Each side of a robot's elbow turns on a taper roller bearing, whose preload depends on how far a flanged pin enters the arm; this part fills the gap that is measured there at assembly, between 0.3 and 0.8 mm. The pin has a Ø70 shank and a flat Ø164 flange, held to a flat face of about Ø165 on the arm by six M8 screws on a Ø130 circle, which press on the part with up to about 180 kN in all. There is no movement between the faces, grease may reach them, and the yearly need is 40.

The gap differs from arm to arm, so thickness is the working dimension and has to come from the material itself. Rolled shim stock has it ready made; I draw 0.5 mm and pick the actual sheet from 0.3 to 0.8 mm at assembly. Stainless stock doesn't rust between the faces, which would change the preload.

The shape is a full ring, as large as the flange at Ø164, so the flange is supported out to its rim and cannot dish under its screws. Its area of about 16,800 mm² brings the pressure down to 11 MPa. The Ø71 bore clears the shank by 0.5 mm all round, and six Ø9 holes clear the screws, so the shim never centres the pin. Laser cutting makes any thickness from the same outline, without a tool.

CAD program (CadQuery, mm):

```python
"""Elbow shim."""

import cadquery as cq

CLEAR = {3: 3.4, 4: 4.5, 5: 5.5, 6: 6.6, 8: 9, 10: 11, 12: 13.5, 16: 17.5, 20: 22}
SHIM = 0.5  # shims are picked at assembly from 0.3 to 0.8, and drawn at 0.5
ELBOW_SEAL = (70, 110, 10)
ELBOW_PIN_SCREWS = (130, 6)  # pitch circle, count
ELBOW_PIN_FLANGE = 164

thickness = SHIM
circle, count = ELBOW_PIN_SCREWS

result = (
    cq.Workplane("XY")
    .circle(ELBOW_PIN_FLANGE / 2)
    .circle((ELBOW_SEAL[0] + 1) / 2)
    .polarArray(circle / 2, 0, 360, count)
    .circle(CLEAR[8] / 2)
    .extrude(thickness)
)
```
